This is the upper length of one corner post in a welded machine cabinet, at the corner where an overhead supply comes in. Plan sizes run from the point where the two wall planes meet; heights are from the floor.

- It stands from 1,703.5 to 2,797 mm, welded to a lower length that will copy your section, with a flat cap on top.
- On one wall a rail, on the other an upright, ends 150 mm from the corner. Both are 50.8 mm deep, flush with the wall planes, and are welded to the post.
- Let in a 12 mm power cable with its connector off and a 12 mm air hose, above 2,500 mm.
- Carry 500 N down, a quarter of the roof load.
- 30 a year, for a dry hall.

Strength asks little: 500 N on the 930 mm² or so of steel left beside the slot is 0.5 MPa. What the corner needs is broad faces to weld to and a way in for the supply. Mild steel sheet of 3.04 mm, laser-cut and folded four times, gives both.

Each side ends in a return flange 50.8 mm deep, which covers the full depth of the rail or upright that butts against it. Between the two 60 mm side faces runs a diagonal about 127 mm wide. The section stays open toward the inside, so cables can be laid in and reached later.

The entry is a slot of 110 x 30 mm in the diagonal face, long side upright, centred at 2,595 mm. The cable and the hose pass one above the other. It is cut with the blank's outline, and the post is powder coated once the frame is welded. A bare sheet edge can chafe through the power cable's sheath, so about 260 mm of push-on rubber edge trim for 3 mm sheet, of a kind that bends to the 15 mm radius of the slot's ends, must be added to the parts. It goes round the slot after coating, before a cable is led in; at some 2 mm a side it leaves 26 mm of width for the 12 mm lines.

The model, in build123d:

```python
"""Cable post. z = 0 is its lower end, 1,703.5 mm above the floor; x and y run from the point where the wall planes meet."""

import math
from build123d import *

SHEET = 3.04
BEND = 1.25  # inside radius of every fold, in thicknesses
X, Y, Z = Vector(1, 0, 0), Vector(0, 1, 0), Vector(0, 0, 1)
HEIGHT = 2800
POST, CHAMFER = 150, 90
RAIL_D, RAIL_H = 50.8, 63.5
WAIST_Z = 1640
SPLICE_Z = WAIST_Z + RAIL_H  # posts are longer than the brake: two lengths, butt welded here
POST_LINE = [(RAIL_D, POST), (0, POST), (0, CHAMFER), (CHAMFER, 0), (POST, 0), (POST, RAIL_D)]
POST_SLOT, POST_SLOT_AT = (110, 30), (54, 36, 205)  # entry for an overhead supply, lined with rubber edge trim after coating: x, y, drop from the cabinet's top at HEIGHT


def outline(corners):
    """A face through corners (x, y) or (x, y, radius)."""
    points, runs = [Vector(c[0], c[1]) for c in corners], []
    for k, corner in enumerate(corners):
        here = points[k]
        back, on = (points[k - 1] - here).normalized(), (points[(k + 1) % len(points)] - here).normalized()
        radius = corner[2] if len(corner) > 2 else 0
        half = math.radians(back.get_angle(on)) / 2
        reach = radius / math.tan(half) if radius else 0
        crown = here + (back + on).normalized() * (radius / math.sin(half) - radius) if radius else None
        runs.append((here + back * reach, crown, here + on * reach))
    edges = []
    for (start, crown, end), following in zip(runs, runs[1:] + runs[:1]):
        if crown is not None:
            edges.append(Edge.make_three_point_arc(start, crown, end))
        if (following[0] - end).length > 1e-6:
            edges.append(Edge.make_line(end, following[0]))
    face = Face(Wire(edges))
    return face if face.normal_at().Z > 0 else -face


def folded(line, t, radius=None):
    """Section of a folded sheet: one face runs through the points of line, and the metal lies to its left."""
    radius = radius or BEND * t
    points = [Vector(*p) for p in line]
    ways = [(b - a).normalized() for a, b in zip(points, points[1:])]
    near, far = [], []
    for point, before, after in zip(points, ways[:1] + ways, ways + ways[-1:]):
        turn = before.cross(after).Z
        other = point + Z.cross(before + after) * (t / (1 + before.dot(after)))
        radii = (0, 0) if abs(turn) < 1e-9 else (radius + t, radius) if turn > 0 else (radius, radius + t)
        near.append((point.X, point.Y, radii[0]))
        far.append((other.X, other.Y, radii[1]))
    return outline(near + far[::-1])


def make_upper_post():
    with BuildPart() as part:
        extrude(folded(POST_LINE, SHEET), HEIGHT - SHEET - SPLICE_Z)
    return part.part


with BuildPart() as part:
    add(make_upper_post())
    with BuildSketch(Plane((*POST_SLOT_AT[:2], HEIGHT - SPLICE_Z - POST_SLOT_AT[2]), Z, X + Y)):
        SlotOverall(*POST_SLOT)
    extrude(amount=2 * SHEET, both=True, mode=Mode.SUBTRACT)

result = part.part
```
